A floor robot's spinning lidar needs a guard that gives back 1.8 mm when it meets furniture, works a switch at under 5 N in all, and bears a 100 N press by hand; we need 200,000 a year. From the lidar's axis and the tray floor (x right, y forward), the head is 60 mm across and 18.6 high and looks out between 5.3 and 13.4 up; the top panel's 76 mm opening lies 3.6 to 5.6 up; three 4.4 mm bosses, 1.8 high under 7 mm screw heads, stand at radius 41.5, at 30, 150 and 270° from x. The switch's plunger points forward at (9.8, −38.1), 4.6 below the floor through a slot, a 3 mm return spring lies on the floor at x −9 with its front end at y −36.5, and a 67 mm trim disc, 1.1 thick, is glued on top.

The guard has to move without touching the head and stay strong where it is cut away. It is a PC-ABS cup, injection moulded, with three slides forming the windows. Near the top its inside radius is about 32.4 mm, which leaves 0.6 mm to the head after the 1.8 mm stroke. The foot is 71.9 mm across and keeps 0.25 mm to the panel's opening at full travel.

The windows run from 5.1 to 13.6 mm above the tray, just beyond the optics. Three posts only 5 mm wide hide little of the view. If one post took the whole press, it would see 100 / (5 × 2.1) = 9.5 MPa.

The roof takes the press worst: it is 65 mm across and only 1.0 mm above the head. A roof of 1.6 mm would be 2.7 mm thick with the disc glued on all over, and at a modulus of 2300 MPa a 100 N press in the middle would bend it by 0.5 mm if its edge were held rigidly and by 1.2 mm if the edge could tilt, so it might rub on the spinning head. The roof is therefore 3 mm thick; it bends by at most 0.9 mm without the disc and 0.35 mm with it. The extra 1.4 mm lies on top, which makes the robot 96.1 mm high.

Three slotted ears guide the slide and stop it at both ends. They are 1.6 mm thick round bosses 1.8 mm high, so the screws cannot clamp them. A block takes the spring, and a finger reaches down through the tray to the plunger. A recess in the roof locates the disc.

CAD program (CadQuery, mm):

```python
"""Turret guard.

x and y are from the lidar's axis; z = 0 is the floor under the robot, 72.4 below the tray floor.
Only TURRET_SWITCH has its y from the robot's centre, 46 behind that axis.
"""

import math
import cadquery as cq

WALL = 2
THIN = 1.6
SLIGHT = 0.55
SMALL = {"d": 2.2, "length": 6.5, "head": 4.2, "high": 1.8, "pilot": 1.75, "clear": 2.6, "boss": 4.4, "sink": 4.7}  # ST2.2 x 6.5
Z_TURRET = 96.1
ROOF = 3  # so thick that a hand's press doesn't bend it onto the spinning head
SWITCH_H = 6.5
SWITCH_T = 5.3
PLUNGER = 2.2
LIDAR_Y, OPENING_D, GUARD_D, CAP_D, GUARD_WALL, POST_W, POST_ANGLES, Z_SLOT, SLOT_CORNER = 46, 76, 71, 69, 2.1, 5, (90, 210, 330), (77.5, 86), 2
Z_TRAY = 72.4
GUARD_SCREW_R = 41.5
GUARD_SCREW_ANGLES = (30, 150, 270)
TURRET_TRAVEL = 1.8
EAR_R = 3.7
FINGER = (9.8, -38)
FINGER_W = 5
TURRET_SPRING = (-9, -45)
TURRET_SPRING_L = 8.5
TURRET_SPRING_D = 3
TURRET_SWITCH = (FINGER[0], LIDAR_Y + FINGER[1] - 0.1 - PLUNGER - SWITCH_H, Z_TRAY - WALL - SWITCH_T / 2)


def polar(r, angle):
    return r * math.cos(math.radians(angle)), r * math.sin(math.radians(angle))


def turned(*profile):
    """A profile of (radius, height) turned about an upright axis."""
    return cq.Workplane("XZ").polyline(profile).close().revolve(360, (0, 0, 0), (0, 1, 0))


def slots(r):
    """The screws' slots, as long as the turret's travel."""
    centres = [(u, v + TURRET_TRAVEL / 2) for u, v in (polar(GUARD_SCREW_R, a) for a in GUARD_SCREW_ANGLES)]
    return (
        cq.Workplane("XY", origin=(0, 0, Z_TRAY))
        .pushPoints(centres)
        .slot2D(TURRET_TRAVEL - 0.24 + 2 * r, 2 * r, 90)
        .extrude(THIN)
    )


def beside(angle, side):
    """The room on one side of a post."""
    return (
        cq.Workplane("YZ", origin=(-GUARD_D / 2, 0, 0))
        .center(side * (POST_W / 2 + GUARD_D) / 2, sum(Z_SLOT) / 2)
        .rect(GUARD_D - POST_W / 2, Z_SLOT[1] - Z_SLOT[0])
        .extrude(1.5 * GUARD_D)
        .edges("|X")
        .fillet(SLOT_CORNER)
        .rotate((0, 0, 0), (0, 0, 1), angle)
    )


def guard_room():
    foot, cap, ceiling = GUARD_D / 2, CAP_D / 2, Z_TURRET - 1.1 - ROOF  # the trim disc is 1.1 thick
    room = turned((0, Z_TRAY), (foot - 1.3, Z_TRAY), (foot - GUARD_WALL, Z_SLOT[0] - 1.5), (cap - GUARD_WALL, ceiling), (0, ceiling))
    return room.faces(">Z").edges().fillet(0.8)


def make_turret_guard():
    top, foot, cap, skirt_r = Z_TURRET - 0.3, GUARD_D / 2, CAP_D / 2, OPENING_D / 2 - TURRET_TRAVEL - 0.25
    x, y = FINGER
    tray = cq.Workplane("XY", origin=(0, 0, Z_TRAY))

    guard = turned(
        (0, top - 0.8),
        (cap - 0.9, top - 0.8),
        (cap - 0.9, top),
        (cap, top),
        (foot, Z_SLOT[0] - 0.5),
        (skirt_r - 0.05, Z_SLOT[0] - 0.5),
        (skirt_r, Z_TRAY),
        (0, Z_TRAY),
    )
    guard = guard.faces(">Z").edges(cq.selectors.RadiusNthSelector(-1)).fillet(0.4)

    # slotted ears, the spring's seat and the finger that presses the switch
    arms = (
        tray.polarArray((foot - 2 + GUARD_SCREW_R) / 2, GUARD_SCREW_ANGLES[0], 360, 3)
        .rect(GUARD_SCREW_R - foot + 2, 6.4)
        .extrude(THIN)
    )
    guard = guard.union(slots(EAR_R + 0.12)).union(arms).cut(slots(SMALL["boss"] / 2 + 0.15))
    seat = tray.center(TURRET_SPRING[0], TURRET_SPRING[1] + TURRET_SPRING_L + 2).rect(4, 4).extrude(TURRET_SPRING_D)
    finger_root = tray.center(x, y + 3).rect(FINGER_W, 6).extrude(WALL)
    finger = tray.center(x, y + WALL / 2).rect(FINGER_W, WALL).extrude(TURRET_SWITCH[2] - 1.4 - Z_TRAY, taper=SLIGHT)
    guard = guard.union(seat).union(finger_root).union(finger)

    guard = guard.cut(guard_room())
    # the rooms between the posts, with round corners
    for angle in POST_ANGLES:
        guard = guard.cut(beside(angle, 1).intersect(beside(angle + 120, -1)))
    return guard


result = make_turret_guard()
```
